This shaft turns the air plate of a car engine's throttle through 85 degrees. Heights are along its axis from the bore's centre, up positive, in mm.

The bore is 60, and the plate is 1.9 thick with two M3 screws at ±14. Vacuum loads it with 226 N. Lands of 10.2 diameter surround the shaft from 30 to 33 on both sides and must leak little. A ball bearing, 8 bore and 5 wide, sits from 34 to 39 and locates the shaft both ways. A 10 mm bush runs from −33 to −45, and a 10 mm lip seal from −61 to −64.

The stop lever, 2.28 thick, has its top face at −65.7. It must fit one way, without play, and a snap shut puts 23 Nm through it. Two 1.21 sheets with 6.2 holes and an M6 nut follow below. A sensor rotor slides on from above, down to 46; its bore is 8.1 with a flat 3.05 from the axis, parallel to the plate. Wet air, −40 to 120 °C; 100,000 a year.

Wet air and a lot of cutting point to 303 stainless, turned from bar, milled and ground. The main diameter is 9.97 mm, to run in the 10 mm bush.

The plate goes through a 2 mm slit. A 32 mm saw cuts it from both sides, so its ends are curved; at the surface they stop 32.5 mm from the centre, still inside the lands, and air cannot run along the slit past them. The saw's centre passes only 4 mm from the shaft's surface, where the collars of an arbor would hit it. So the saw must be in one piece with its shank, with a neck of at most 7.5 mm diameter where it passes the shaft. One side is milled down to 3 mm from the axis to free some of the bore, and the screw heads sink 0.8 mm further.

The bearing sits on an 8.005 mm journal between a shoulder and a circlip groove. For the lever I mill flats 3.1 and 3.4 mm from the axis. Being unequal, they admit it one way only, and their ends form the shoulders that it is pressed against. Below them come a thread relief and the M6 thread. A flat 3 mm from the axis drives the sensor.

CAD program (OpenSCAD, mm):

```openscad
// Throttle shaft.

$fn = 96;
eps = 0.01;

BEARING_Z = 34;
BEARING_W = 5;
SHAFT = 9.97;
END_FLAT = 3;
SHAFT_TOP = 55;
SHAFT_TIP = -79;
THREAD = 6;
RELIEF = [4.6, 1.5];
LEVER_FLATS = [-3.1, 3.4];
BEARING_JOURNAL = 8.005;
SENSOR_END = 7.96;
SENSOR_FLAT_Z = 45.5;
SHAFT_LEAD = [0.25, 0.7];
CLIP_Z = BEARING_Z + BEARING_W - 0.1;
CLIP_GROOVE = [7.6, 0.9];  // for a circlip DIN 471
SLIT = 2;
SAW = 32;
SAW_OFFSET = 9;
SLIT_HALF = 17;
FLAT = 3;
FLAT_HALF = 18.5;
RUN_OUT = 15.875;
HEAD_SEAT = 2.2;
HEAD_ROOM = 6.5;
SCREW_Z = [-14, 14];
PLATE_HOLE = 3.6;
LEVER_T = 2.28;
LEVER_TOP = -65.7;
LEVER_BOTTOM = LEVER_TOP - LEVER_T;
THREAD_Z = LEVER_BOTTOM + 0.2;

r = SHAFT / 2;
thread = THREAD / 2;
relief = RELIEF[0] / 2;
journal = BEARING_JOURNAL / 2;
top = SENSOR_END / 2;
clip_groove = CLIP_GROOVE[0] / 2;

module shaft() {
    rotate_extrude()
        polygon([
            [0, SHAFT_TIP], [relief, SHAFT_TIP], [thread, SHAFT_TIP + 0.7],
            [thread, THREAD_Z - RELIEF[1]], [relief, THREAD_Z - RELIEF[1]], [relief, THREAD_Z],
            [r - SHAFT_LEAD[0], THREAD_Z], [r, THREAD_Z + SHAFT_LEAD[1]],
            [r, BEARING_Z], [journal, BEARING_Z], [journal, CLIP_Z],
            [clip_groove, CLIP_Z], [clip_groove, CLIP_Z + CLIP_GROOVE[1]], [top, CLIP_Z + CLIP_GROOVE[1]],
            [top, SHAFT_TOP - 0.5], [top - 0.5, SHAFT_TOP], [0, SHAFT_TOP],
        ]);
}

// upright slot, half is the distance from its middle to the centre of each end
module slot(half, d) {
    hull()
        for (y = [-half, half])
            translate([0, y]) circle(d = d);
}

module lever_flats() {
    for (y = LEVER_FLATS)
        translate([-r, min(y, 2 * y), THREAD_Z - eps])
            cube([SHAFT, abs(y), LEVER_TOP - THREAD_Z + eps]);
}

// flat for the sensor
module sensor_flat() {
    translate([-r, -END_FLAT - r, SENSOR_FLAT_Z])
        cube([SHAFT, r, SHAFT_TOP - SENSOR_FLAT_Z + eps]);
}

// slimmed in the bore
module slimming() {
    rotate([90, 0, 90])
        linear_extrude(2 * SHAFT, center = true)
            translate([-FLAT - RUN_OUT / 2, 0])
                slot(FLAT_HALF, RUN_OUT, $fn = 192);
}

// slit for the plate
module slit() {
    rotate([90, 0, 0])
        linear_extrude(SLIT, center = true)
            for (x = [-SAW_OFFSET, SAW_OFFSET])
                translate([x, 0]) slot(SLIT_HALF, SAW, $fn = 192);
}

module screws() {
    for (z = SCREW_Z)
        translate([0, 0, z]) {
            // head room
            translate([0, -HEAD_SEAT, 0])
                rotate([90, 0, 0]) cylinder(d = HEAD_ROOM, h = r);
            // plate hole
            rotate([90, 0, 0]) cylinder(d = PLATE_HOLE, h = r);
            // screw hole
            rotate([-90, 0, 0]) cylinder(d = 3, h = SHAFT);
        }
}

difference() {
    shaft();
    lever_flats();
    sensor_flat();
    slimming();
    slit();
    screws();
}
```
